Two rear bearings of a 14,000 rpm milling spindle, each 50 × 80 × 16 mm, sit in this part, which must slide rearward by some tenths of a millimetre as the shaft warms and keep them preloaded. The fixed carrier around it has a 70 mm bore that widens to 96 mm at a step; measured rearward from that step, six springs on an 83 mm circle end at 4 mm and push with 635 N together, the bearings start at 14 mm, and a retainer that clamps them and carries the encoder head follows at 48, with holes for four M3 screws on an 88 mm circle, the first at 45 degrees. Air at 6 bar enters at the step to add about 2 kN for heavy cuts, a radial slot 6.02 mm wide at 90 degrees on the springs' circle is there to stop rotation, the shaft ahead of the bearings is 56 mm across, the cut loads the pair with 0.64 kN sideways, and 300 are made yearly.

The sleeve has to slide freely and yet hold the shaft's rear end on centre. It is guided on its 96 mm diameter only, over 44 mm, with 0.015 mm of radial play. The neck in the 70 mm bore has 0.05 mm, so it can't fight the guide.

An O-ring on each diameter closes the space at the step. Air there acts on π × (48² − 35²) = 3,390 mm², which gives 2.0 kN at 0.6 N/mm².

The part is turned from 42CrMo4, nitrided and ground, because small repeated movements would wear a soft surface. The bearing seat has 0.003 mm of radial play, and a relief in its corner lets the ring reach the shoulder.

A wall of 8 mm round the bearings has room for four M3 threads for the retainer. A 6 mm pin, pressed 7 mm deep into the front shoulder, runs in the slot and keeps the encoder head's angle. The 60 mm bore clears the shaft by 2 mm.

The model, in build123d:

```python
"""Preload sleeve. Floats in the carrier: springs set the light preload, and air on its shoulder adds to it.
Z counts rearward from the spindle's tool face; the carrier's step lies at 486."""

from math import radians, tan
from typing import NamedTuple
from build123d import *

class Holes(NamedTuple):
    """Like holes round the axis, entered from the "front", the "rear" or the "rim"."""
    way: str
    r: float
    z: float
    angles: tuple
    d: float
    depth: float
    thread: tuple = ()  # diameter, pitch, depth
    bore: tuple = ()  # counterbore or spot face: diameter, depth
    aside: float = 0
    lean: float = 0  # away from the axis


class Groove(NamedTuple):
    floor: float
    mouth: float
    z: float
    width: float


def spaced(count, first=0):
    return tuple(first + k * 360 / count for k in range(count))


M3 = (3, 0.5)
FLOAT = 0.015
SLIDE = 0.025
RING_PLAY = 0.003  # outer rings; the seat is ground to the measured bearings
REAR_BEARINGS_Z = (500, 516)
REAR_LAND_R = 36
SLEEVE_Z = 490
SLEEVE_END = 534
NECK_R = 35
SLEEVE_R = 48
ENCODER_ANGLE = 0
RETAINER_SCREW_R, RETAINER_SCREWS = 44, spaced(4, ENCODER_ANGLE + 45)
SPRING_R = 41.5
PIN_A = 90
SLEEVE_HOLES = {
    "retainer screws": Holes("rear", RETAINER_SCREW_R, SLEEVE_END, RETAINER_SCREWS, 2.5, 12, (*M3, 10)),
    "pressed pin": Holes("front", SPRING_R, SLEEVE_Z, (PIN_A,), 5.97, 7)}
SLEEVE = ([(NECK_R - 2 * SLIDE, 468, 0.5), (NECK_R - 2 * SLIDE, SLEEVE_Z), (SLEEVE_R - FLOAT, SLEEVE_Z, 0.5), (SLEEVE_R - FLOAT, SLEEVE_END, 0.5)],
          [(30, 468, 0.5), (30, 498), (REAR_LAND_R, 498), (REAR_LAND_R, REAR_BEARINGS_Z[0]), (40 + RING_PLAY, REAR_BEARINGS_Z[0]),
           (40 + RING_PLAY, SLEEVE_END, 0.5)])
SLEEVE_RELIEF = Groove(40.4, 40, REAR_BEARINGS_Z[0], 3)
SLEEVE_SEALS = [Groove(NECK_R - 1.7, NECK_R, 474, 2.8), Groove(SLEEVE_R - 1.7, SLEEVE_R, 498, 2.8)]


def places(holes, sink=0):
    """Each mouth of a pattern, with Z pointing out of the metal."""
    out = {"front": Rot(180, 0, 0), "rear": Rot(0, 0, 0), "rim": Rot(0, 90, 0)}[holes.way]
    return [Rot(0, 0, a) * Pos(holes.r, holes.aside, holes.z) * Rot(0, holes.lean, 0) * out * Pos(0, 0, -sink) for a in holes.angles]


def drill(patterns):
    """Cuts hole patterns in the part that is being built; blind holes end in the drill's point."""
    down = (Align.CENTER, Align.CENTER, Align.MAX)
    for holes in patterns.values():
        with BuildPart(mode=Mode.PRIVATE) as tool:
            Cylinder(holes.d / 2, holes.depth, align=down)
            with Locations((0, 0, -holes.depth)):
                Cone(0, holes.d / 2, holes.d / 2 * tan(radians(31)), align=down)
            for step in filter(None, (holes.thread, holes.bore)):
                Cylinder(step[0] / 2, step[-1], align=down)
        with Locations(*places(holes)):
            add(tool.part, mode=Mode.SUBTRACT)


section = SLEEVE
grooves = [*SLEEVE_SEALS, SLEEVE_RELIEF]
patterns = SLEEVE_HOLES

points = section[0] + section[1][::-1]
with BuildPart() as part:
    with BuildSketch(Plane.XZ) as half:
        with BuildLine():
            Polyline([p[:2] for p in points], close=True)
        make_face()
        for r, z, size in (p for p in points if len(p) == 3):
            corner = half.vertices().sort_by_distance((r, z))[0]
            chamfer(corner, size) if size > 0 else fillet(corner, -size)
        for g in grooves:
            over = 0.1 if g.mouth > g.floor else -0.1
            with Locations(((g.floor + g.mouth + over) / 2, g.z + g.width / 2)):
                Rectangle(abs(g.mouth + over - g.floor), g.width, mode=Mode.SUBTRACT)
    revolve(axis=Axis.Z)
    drill(patterns or {})

result = part.part
```
